This is the lower plate of a six-rotor drone's hub; 200 are needed a year. Positions are from the hub's centre, in mm.

- Six hinge blocks, 33 wide, stand on it at 30, 90, 150, 210, 270 and 330 degrees, their sides out to radius 172. Each takes M3 screws at radii 140 and 168, 13.5 either side of its centreline.
- Through it at each hinge passes a lever 8 wide, which needs radii 153 to 169.
- Six upright walls, 1.5 thick, stand 144 out at 0, 60 degrees and so on, each with two tabs 16 wide, 64 apart.
- M3 screws for legs at (±43, ±116) and (±74, ±116), for spacers at (±52, ±100), and for posts at (±55, ±85.5) and (-117.5, ±30).
- Circuit boards at the centre, on hole squares of 30.5 and 45.
- Battery leads pass through.
- Each hinge brings up to 50 N m, each leg 243 N.
- Low mass matters.

The plate works mainly in its own plane and has to be light, so it is 2 mm carbon-epoxy laminate sheet (T300 twill, plies 0/90 and 45/-45, 45 GPa, 550 MPa), about 0.57 times as dense as aluminium. One routed outline gives every hole and slot its place.

- The outline is a hexagon 294 mm across flats. A 33 mm wide lobe runs out to radius 173 under each hinge block, so the block's sides are supported over their full length.
- Each lever gets a slot 10 mm wide from radius 151.5 to 171.
- The wall slots are 1.75 mm wide with a straight part of 16.25 mm. The cutter's round ends lie beyond that, so a square tab drops in.
- Four large openings pass the battery leads and save mass: two of 76 x 58 mm and two of 62 x 104 mm. They leave a middle pad for the boards and material around every screw.
- All screw holes are 3.2 mm and plain, because threads in laminate would strip.

The model, in CadQuery:

```python
"""Bottom plate."""

import math
import cadquery as cq

M3_CLEAR = 3.2
LEG_X, LEG_Y = 58.5, 116  # where a leg's axis meets the hub
SOCKET_SCREW_PITCH = 31
ARMS, FIRST_ARM = 6, 30
PLATE_T = 2
HUB_APOTHEM = 147
LOBE_FILLET, LOBE_CORNER, LOWER_LOBE_R = 6, 2, 173
WALL_T = 1.5
WALL_APOTHEM = 144
TAB_W = 16
TAB_PITCH = 64
TAB_PLAY = 0.25
BOARD_SQUARES = (30.5, 45)  # flight controller and power board holes
LEAD_SLOT, LEAD_SLOT_Y = (76, 58, 22), 63  # ways for the battery leads
END_SLOT, END_SLOT_X = (62, 104, 26), 77
CANOPY_EAR = (52, 100)
FOLD_R = 186
BASE_W, CHEEK_T = 33, 6
BOTTOM_SCREWS_X = (-46, -18)
BASE_SCREW_Y = (BASE_W - CHEEK_T) / 2
LATCH_W = 8
LATCH_SLOT_W, TAIL_SLOT = 10, (-34.5, -15)
SIDE_POST, REAR_POST = (55, 85.5), (117.5, 30)


def polar(length, angle, origin=(0, 0)):
    return (origin[0] + length * math.cos(math.radians(angle)), origin[1] + length * math.sin(math.radians(angle)))


def turned(point, angle):
    return polar(math.hypot(*point), math.degrees(math.atan2(point[1], point[0])) + angle)


def four(x, y):
    return [(x, y), (-x, y), (-x, -y), (x, -y)]


def pair(x, y):
    return [(x, y), (x, -y)]


ARM_ANGLES = [FIRST_ARM + 360 / ARMS * k for k in range(ARMS)]
SOCKET_SCREWS = four(LEG_X - SOCKET_SCREW_PITCH / 2, LEG_Y) + four(LEG_X + SOCKET_SCREW_PITCH / 2, LEG_Y)
CANOPY_SCREWS = four(*CANOPY_EAR)
POST_SCREWS = four(*SIDE_POST) + pair(-REAR_POST[0], REAR_POST[1])
BOTTOM_HINGE_SCREWS = [turned((FOLD_R + x, y), a) for a in ARM_ANGLES for x in BOTTOM_SCREWS_X for y in (BASE_SCREW_Y, -BASE_SCREW_Y)]


def rounded_slab(length, width, radius):
    """A slab as thick as the plate, with rounded corners."""
    return cq.Workplane("XY").box(length, width, PLATE_T, centered=(True, True, False)).edges("|Z").fillet(radius)


def about_z(body, angle):
    return body.rotate((0, 0, 0), (0, 0, 1), angle)


def hub_plate(lobe_end, latch_slot):
    """The plate's outline, with the slots for the walls' tabs and the levers."""
    plate = about_z(
        cq.Workplane("XY").polygon(ARMS, 2 * HUB_APOTHEM / math.cos(math.pi / ARMS)).extrude(PLATE_T),
        FIRST_ARM,
    )
    # each bar makes two opposite lobes
    bar = rounded_slab(2 * lobe_end, BASE_W, LOBE_CORNER)
    for angle in ARM_ANGLES[:ARMS // 2]:
        plate = plate.union(about_z(bar, angle))
    # the inner corners, where the lobes leave the hexagon
    plate = (
        plate.edges("|Z")
        .filter(lambda e: math.hypot(e.Center().x, e.Center().y) < lobe_end - LOBE_FILLET)
        .fillet(LOBE_FILLET)
    )

    tabs = (
        cq.Workplane("XY")
        .pushPoints(pair(WALL_APOTHEM, TAB_PITCH / 2))
        .slot2D(TAB_W + WALL_T + 2 * TAB_PLAY, WALL_T + TAB_PLAY, 90)
        .extrude(PLATE_T)
    )
    latch = rounded_slab(latch_slot[1] - latch_slot[0], LATCH_SLOT_W, (LATCH_SLOT_W - LATCH_W) / 2).translate(
        (FOLD_R + sum(latch_slot) / 2, 0, 0)
    )
    for angle in ARM_ANGLES:
        plate = plate.cut(about_z(tabs, angle - FIRST_ARM)).cut(about_z(latch, angle))
    return plate


plate = hub_plate(LOWER_LOBE_R, TAIL_SLOT)
for side in (-1, 1):
    plate = plate.cut(rounded_slab(*LEAD_SLOT).translate((0, side * LEAD_SLOT_Y, 0)))
    plate = plate.cut(rounded_slab(*END_SLOT).translate((side * END_SLOT_X, 0, 0)))

board_screws = [point for square in BOARD_SQUARES for point in four(square / 2, square / 2)]
screws = (
    cq.Workplane("XY")
    .pushPoints(board_screws + BOTTOM_HINGE_SCREWS + SOCKET_SCREWS + CANOPY_SCREWS + POST_SCREWS)
    .circle(M3_CLEAR / 2)
    .extrude(PLATE_T)
)

result = plate.cut(screws)
```
